Needed: 300 covers a year for the moving cable on top of a wafer aligner, in view and in a clean room.

Datum: top face of the hood below, at the column's front face; x toward the column; mm.
- The hood below is 114 long and 87 wide. A slot in its top, 28 wide, runs from the column to x −100 and must be hidden.
- Four pillars, 35 high, with M3 threads on top: x −72.5 and −17.5, y ±19.5.
- The column's face has a cable bush, Ø11, at y −12, z 27.5, and a Ø13 hole at y 2, z 27.5. Both must be covered.
- A Ø3.8 cable loops between that bush and one that travels from x −74 to −24 at y 10, below the slot. The loop needs all the width and height it can get.
- It comes off upward for service. It is not a handle and carries no load.

The pillars fix the roof's underside at 35 mm, 1 mm above the top of the hole in the column. The cable loop gets that full height. Inside width is 66 mm, well beyond the pillars, so the loop can lie aslant between them.

The hood is 1 mm stainless 304, laser cut, with two sides and a front folded down from the roof. The back stays open and stops 0.3 mm short of the column, which closes it. No flange is needed: four screws through the roof into the pillars hold everything, and they come out from above.

The front wall stands at x −104, so its inner face is 3 mm past the slot's end. The walls stop 0.3 mm above the lower hood, so the roof bears on the pillars and the polished faces do not rub. The bent hood is tumbled to break its edges, then polished.

CAD program (FreeCAD, mm):

```python
"""Upper hood. Covers the loop of the head's cable. Origin: the lower hood's top, at the column's face."""

import FreeCAD as App
import Part
from FreeCAD import Vector
import math

UP = Vector(0, 0, 1)
CLEAR = {2: 2.4, 2.5: 2.9, 3: 3.4, 4: 4.5}
SHEET = 1
BEND_R = 1


def grid(xs, ys):
    return [(x, y) for x in xs for y in ys]


def both(size):
    return (-size, size)


COVER_PLAY = 0.3
CROWN_L, CROWN_HALF, CROWN_POST = 104, 34, 35
CROWN_SCREWS = grid((-72.5, -17.5), both(19.5))


def block(xs, ys, zs):
    size = [abs(b - a) for a, b in (xs, ys, zs)]
    return Part.makeBox(*size, Vector(min(xs), min(ys), min(zs)))


def outline(points):
    """A polygon with square corners; a fourth figure rounds a corner with that radius."""
    corners = [Vector(*p[:3]) for p in points]
    arcs, ends = [], []
    for k, p in enumerate(corners):
        r = points[k][3] if len(points[k]) > 3 else 0
        before = (corners[k - 1] - p).normalize()
        after = (corners[(k + 1) % len(corners)] - p).normalize()
        start, end = p + before * r, p + after * r
        ends.append((start, end))
        if r:
            middle = p + (before + after) * (r * (1 - math.sqrt(0.5)))
            arcs.append(Part.Arc(start, middle, end).toShape())
        else:
            arcs.append(None)
    edges = []
    for k, arc in enumerate(arcs):
        if arc:
            edges.append(arc)
        edges.append(Part.LineSegment(ends[k][1], ends[(k + 1) % len(ends)][0]).toShape())
    return Part.Face(Part.Wire(edges))


y, top, foot = CROWN_HALF, CROWN_POST + SHEET, 0.3
outer_r = BEND_R + SHEET

# roof and sides
x0 = -CROWN_L + 2.5
roof = outline([
    (x0, y, foot),
    (x0, y, top, outer_r),
    (x0, -y, top, outer_r),
    (x0, -y, foot),
    (x0, -y + SHEET, foot),
    (x0, -y + SHEET, top - SHEET, BEND_R),
    (x0, y - SHEET, top - SHEET, BEND_R),
    (x0, y - SHEET, foot),
]).extrude(Vector(-COVER_PLAY - x0, 0, 0))

sides = [
    block((-CROWN_L + SHEET + COVER_PLAY, x0), (side * y, side * (y - SHEET)), (foot, top - 2.5))
    for side in both(1)
]

# end wall, bent over into the roof
y0 = -y + 2.5
bend = outline([
    (-CROWN_L + 4, y0, top),
    (-CROWN_L, y0, top, outer_r),
    (-CROWN_L, y0, foot),
    (-CROWN_L + SHEET, y0, foot),
    (-CROWN_L + SHEET, y0, top - SHEET, BEND_R),
    (-CROWN_L + 4, y0, top - SHEET),
]).extrude(Vector(0, -2 * y0, 0))
wall = block((-CROWN_L, -CROWN_L + SHEET), both(y), (foot, top - 2.5))

hood = roof.multiFuse([*sides, bend, wall]).removeSplitter()

for sx, sy in CROWN_SCREWS:
    hood = hood.cut(Part.makeCylinder(CLEAR[3] / 2, SHEET + 2, Vector(sx, sy, top - SHEET - 1), UP))

result = hood
Part.show(result)
```
